- A bag gripper has two swinging jaws that must open as one. This arm sits on the end of a jaw's shaft and moves the link to the other jaw.
- Shaft: 25 mm, with an 8 mm cross hole 10 mm from its end.
- Link: its eye turns on a 12 mm shoulder screw, 70 mm from the shaft's axis, with an M10 thread 16 mm long.
- Torque: up to 110 N m either way, if one jaw has to drive the other. No play may develop.
- Swing: 70° for each bag, some 900,000 bags a year.
- The arm must come off again, so that the shaft's bearing can be changed.
- 40 a year.

Reversing torque without play rules out a set screw. An 8 x 45 spring pin goes through arm and shaft, and can be driven out for a new bearing.

The hub is 45 wide, the pin's length, which leaves 10 mm on each side of the 25 mm bore. The thickness of 20 puts the pin in the middle, 10 from the shaft's end, and gives the M10 thread its full 16.

At the pin hole, 12 mm of thickness remains. There 110 N m gives about 33 MPa, low enough for constant reversal in S355.

From the hub the arm tapers to 34 at the eye and 30 at its tip. Toward the ends of the swing the link no longer stands square to the arm, and its lever about the shaft shrinks from 70 to 55. Its force then reaches 110 / 0.055 = 2,000 N, but near the eye this has little lever left to bend the arm.

The outline is laser-cut. The bore is then reamed, the pin hole drilled across and the eye tapped.

The model, in FreeCAD:

```python
"""Jaw crank."""

import FreeCAD as App
import Part
from FreeCAD import Vector

Y, Z = Vector(0, 1, 0), Vector(0, 0, 1)
SLAB = 20
JAW_SHAFT = (25, 790)
CRANK = 70
CRANK_WIDTH = 45
CRANK_PIN = 8


def drill(shape, d, points, way, depth):
    """Holes that start at the points and run the given way."""
    for point in points:
        shape = shape.cut(Part.makeCylinder(d / 2, depth, Vector(*point), way))
    return shape


def plate(corners, thickness, *holes, radius=2):
    """A flat plate with rounded corners. Holes: (diameter, points)."""
    outline = Part.makePolygon([Vector(x, y, 0) for x, y in corners + corners[:1]])
    flat = Part.Face(outline).extrude(Z * thickness)
    flat = flat.makeFillet(radius, [e for e in flat.Edges if e.BoundBox.ZLength > thickness / 2])
    for d, points in holes:
        flat = drill(flat, d, points, Z, thickness)
    return flat


half = CRANK_WIDTH / 2
corners = [(-half, -half), (half, -half), (CRANK + 15, -15), (CRANK + 15, 15), (half, half), (-half, half)]
crank = plate(corners, SLAB, (JAW_SHAFT[0], [(0, 0, 0)]), (10, [(CRANK, 0, 0)]), radius=10)
crank = drill(crank, CRANK_PIN, [(0, -half, SLAB / 2)], Y, CRANK_WIDTH)

result = crank
Part.show(result)
```
